- Job: keep a water tank or the battery from sliding along the floor of a mobile robot. A strap holds the load down; this piece only blocks it fore and aft.
- Floors: flat mild steel, 2.3 or 3.0 mm thick, coated after everything fixed to them is on.
- The stop face stands 1 mm from the load's nominal wall.
- The tanks' lower edges are rounded to 16 mm, so contact must be higher than that.
- Worst load: 17 kg of water, braking at 2.5 m/s2 down a 1:8 ramp, about 65 N at the top edge.
- Tightest place: 22 mm from the stop face to the next panel.
- Spilt water is likely.
- 1,000 a year, one design for every place.

A plain L in 2.28 mm S235 is enough, laser cut, bent once and welded to the steel floor before coating. There are no holes and no hand, so the same piece serves all five places by turning it round.

The upright is 28 mm high, which puts 12 mm of flat face above the tank's rounded edge. The foot is 16 mm long and leaves 6 mm in the tightest place.

At 50 mm wide, 65 N on the top edge acts about 23 mm above the bend: 1,500 N mm on a section of 43 mm³, or 35 MPa. That is far below the steel's yield.

The part in OpenSCAD (millimetres):

```openscad
// Stop angle. Keeps a tank or the battery from sliding.

$fn = 96;

STEEL_THIN = 2.28;

high = 28;
foot = 16;
width = 50;

t = STEEL_THIN;

function arc(centre, r, from, to) =
    let (steps = ceil($fn * abs(to - from) / 360))
    [for (i = [0 : steps])
        let (a = from + (to - from) * i / steps)
        centre + r * [cos(a), sin(a)]];

// The section of a bent sheet; the bend has an inside radius of 1.1 t.
module bent(high, foot, t) {
    centre = [2.1 * t, 2.1 * t];
    polygon(concat(
        [[0, high]],
        arc(centre, 2.1 * t, 180, 270),
        [[foot, 0], [foot, t]],
        arc(centre, 1.1 * t, 270, 180),
        [[t, high]]
    ));
}

rotate([90, 0, 90])
    linear_extrude(height = width, center = true)
        bent(high, foot, t);
```
